A thruster's pod breathes through a spring-loaded piston at its closed end. This cover holds the spring and lets the sea reach the piston, so it bears no depth pressure. Measure inward from the outer face.

Requirements:
- Close a barrel of 230 mm outside and 200 mm bore, whose rear face lies at 10. It has twelve M5 threads on 215, first at 15°, for 25 mm screws.
- Seat a coil spring, 108 inside and 128 outside, at 16. It pushes with up to 1.2 kN.
- Stop the piston's rim, 184 to 199.4 mm, at 16.
- Guide a 10 mm rod with a head 16 × 7. The head is flush at mid stroke, moves 17 each way, and must be caught 1 mm beyond the inward end.
- Stay within 60 mm of depth inside the spring.
- Resist months of sea water. 60 a year.

With the sea on both sides, the cover carries only the spring: 1.2 kN over twelve screws is 100 N each. A 10 mm plate of titanium grade 2 is ample, turned from a slice of bar.

A pilot of 199.94 mm, 6 deep, centres it in the barrel. Its inner face at 16 is both the spring's seat and the piston's stop. A 107 mm boss rises to 30 inside the spring and keeps it central.

The rod's head runs in a recess 20 mm wide and 25 deep. That is the head's 7, the 17 of travel and 1 to spare. The 5 mm left under it catches the head when the cover comes off. From mid stroke this happens after 18 mm, while the screws, 20.5 mm deep, are still in their threads.

With more oil in the pod the catch comes too late. At the outward end the head stands 17 mm proud and is caught only after 35 mm, 14.5 mm after the screws have let go, and the spring throws the cover with about 0.8 kN. So the cover's outer face carries a warning between the flood holes and the screws, engraved 0.3 mm deep in letters 5 mm high: "Drain oil until rod is flush, then loosen screws". From flush, the screws still have 2.5 mm of thread at the catch. These words are the only guard: nothing in the cover's shape stops someone who skips them.

Eight 8 mm holes on a 70 circle flood the piston. Drilled first, they also hold the piece on the mill. The rims of these holes and of the screw pockets are broken 0.3 mm for hands.

The model, in build123d:

```python
"""End cover."""

from collections import namedtuple
from math import cos, radians, sin, tan
from build123d import *

Bolts = namedtuple("Bolts", "size length pcd angles")


def evenly(count, first=0):
    return [first + 360 * k / count for k in range(count)]


def polar(r, angle):
    return r * cos(radians(angle)), r * sin(radians(angle))


def spots(bolts, turn=0):
    return [polar(bolts.pcd / 2, a + turn) for a in bolts.angles]


pilot_play = 0.06
edge = 0.5
edge_break = 0.3  # on the rims of holes and pockets that a hand or a pin meets
lead_in = 1
clearance = {3: 3.4, 4: 4.5, 5: 5.5, 6: 6.6, 8: 9}
counterbore = {3: 6.5, 4: 8, 5: 9, 6: 11}
pod_d = 230
cover_t, cover_pilot, cover_boss = 10, 6, 30
cover_bolts = Bolts(5, 25, 215, evenly(12, 15))  # from mid stroke, still in their threads when the piston rod has caught the spring; not from the outward end
cover_grip = 4.5
flood_d, flood_pcd, flood_count = 8, 70, 8  # the sea reaches the piston through these
flood_holes = [polar(flood_pcd / 2, a) for a in evenly(flood_count)]
warning = [("Drain oil until rod is flush,", 65), ("then loosen screws", 56)]  # each line and its height above the axis
letter_size, letter_depth = 7, 0.3  # a font size of 7 makes capitals 5 high
barrel_bore = 200
piston_stroke = 34
spring_d = 128
spring_wire = 10
rod_d = 10
rod_head_d = 16
rod_head_l = 7
rod_hole_d, rod_recess_d, rod_recess_l = rod_d + 0.5, rod_head_d + 4, rod_head_l + piston_stroke / 2 + 1


def face_down(z):
    return Plane((0, 0, z), x_dir=(1, 0, 0), z_dir=(0, 0, -1))


def half_section(*corners):
    """Corners are (diameter, z). A third number chamfers that corner; a negative one rounds it."""
    with BuildSketch(Plane.XZ) as section:
        Polygon(*[(c[0] / 2, c[1]) for c in corners], align=None)
        for d, z, size in (c for c in corners if len(c) == 3):
            corner = section.vertices().sort_by_distance((d / 2, z, 0))[0]
            chamfer(corner, size) if size > 0 else fillet(corner, -size)
    return section.sketch


def hole_cutter(d, depth, point=False):
    """A hole down from the origin, flat or ending in the drill's point."""
    with BuildPart(mode=Mode.PRIVATE) as cutter:
        revolve(half_section((0, 0), (d, 0), (d, -depth), (0, -depth - point * d / 2 * tan(radians(31)))), Axis.Z)
    return cutter.part


def holes(face, places, d, depth, point=False):
    cutter = hole_cutter(d, depth, point)
    with Locations(*[face.shift_origin((x, y, face.origin.Z)) for x, y in places]):
        add(cutter, mode=Mode.SUBTRACT)


def bolt_holes(face, bolts, thickness, grip=None):
    """Clearance holes, counterbored down to the grip."""
    holes(face, spots(bolts), clearance[bolts.size], thickness)
    if grip:
        holes(face, spots(bolts), counterbore[bolts.size], thickness - grip)


def broken_rims(face, places, d):
    with BuildPart(mode=Mode.PRIVATE) as cutter:
        revolve(half_section((0, 0), (d + 2 * edge_break, 0), (0, -d / 2 - edge_break)), Axis.Z)
    with Locations(*[face.shift_origin((x, y, face.origin.Z)) for x, y in places]):
        add(cutter.part, mode=Mode.SUBTRACT)


pilot, seat = barrel_bore - pilot_play, spring_d - 2 * spring_wire - 1
top = cover_t + cover_pilot
with BuildPart() as cover:
    revolve(half_section((rod_recess_d, 0, edge), (pod_d, 0, 2), (pod_d, cover_t, edge), (pilot, cover_t), (pilot, top, lead_in), (seat, top), (seat, cover_boss, lead_in),
                         (rod_hole_d, cover_boss), (rod_hole_d, rod_recess_l), (rod_recess_d, rod_recess_l)), Axis.Z)
    bolt_holes(face_down(0), cover_bolts, cover_t, cover_grip)
    holes(face_down(0), flood_holes, flood_d, cover_boss)
    broken_rims(face_down(0), spots(cover_bolts), counterbore[cover_bolts.size])
    broken_rims(face_down(0), flood_holes, flood_d)
    with BuildSketch(face_down(0)):
        for line, height in warning:
            with Locations((0, height)):
                Text(line, letter_size)
    extrude(amount=-letter_depth, mode=Mode.SUBTRACT)

result = cover.part
```
